- Two battery leads of a drone, silicone-covered and 7.5 mm thick, rise through the middle of its metal frame. This part keeps them off the cut edges.
- The passage: two coaxial 28 mm holes in 2 mm aluminium plates, 8 mm apart. From the upper plate's top face to the lower one's underside is 12 mm.
- The leads stand 13 mm apart, centre to centre, and begin to bend aft inside the passage, on a 23 mm radius.
- A circuit board lies 7.4 mm above the upper plate.
- It goes in from above, before the leads, and must stay put under vibration. It carries no other load.
- 500 a year.

The leads span 13 + 7.5 = 20.5 mm, and the hole has 28 mm, so a thin sleeve fits with room to spare. It is 27.6 mm outside, for 0.2 mm of play all round, and has a 1.1 mm wall. That leaves a 25.4 mm bore, and about 2.4 mm outside each lead at the top, with room for the bend below.

The sleeve reaches down the full 12 mm, so it covers the edges of both plates. A lip 31 mm across and 1 mm thick rests on the upper plate, stops it from falling through and gives the glue a face. Both mouths of the bore are rounded by 0.5 mm, because the leads could rub on a sharp rim.

It is printed in PA12 powder, which insulates, needs no supports under the lip, and spares a mould for 500 small pieces a year.

The model, in build123d:

```python
"""Centre liner."""

from build123d import *

BUTTON_HEADS = {3: (5.7, 1.65, 2), 4: (7.6, 2.2, 2.5)}  # ISO 7380
PLATE_T = 3
ARM_T = 8
DECK_T = 2
POST_L = 120
Z_CAGE = BUTTON_HEADS[4][1]  # the drone stands on the screw heads under its cargo cage
Z_POST = Z_CAGE + PLATE_T
Z_CLAMP = Z_POST + POST_L
Z_ARM = Z_CLAMP + DECK_T
Z_DECK = Z_ARM + ARM_T
Z_BAY = Z_DECK + DECK_T
ROOT_OPENING = 14
LINER_WALL, LINER_PLAY, LINER_LIP, LINER_ROUND = 1.1, 0.2, (1.5, 1), 0.5  # keeps leads off the cut edges


def holes(spots, d):
    with BuildSketch(mode=Mode.PRIVATE) as cut:
        with Locations(*spots):
            Circle(d / 2)
    return cut.sketch


opening = holes([(0, 0)], 2 * ROOT_OPENING)
depth = Z_BAY - Z_CLAMP

with BuildPart() as part:
    with BuildSketch():
        offset(opening, -LINER_PLAY)
    extrude(amount=-depth)
    with BuildSketch():
        offset(opening, LINER_LIP[0])
    extrude(amount=LINER_LIP[1])
    with BuildSketch():
        offset(opening, -LINER_PLAY - LINER_WALL)
    extrude(amount=depth, both=True, mode=Mode.SUBTRACT)
    ends = part.faces().sort_by(Axis.Z)
    fillet([edge for face in (ends[0], ends[-1]) for edge in face.inner_wires()[0].edges()], LINER_ROUND)

result = part.part
```
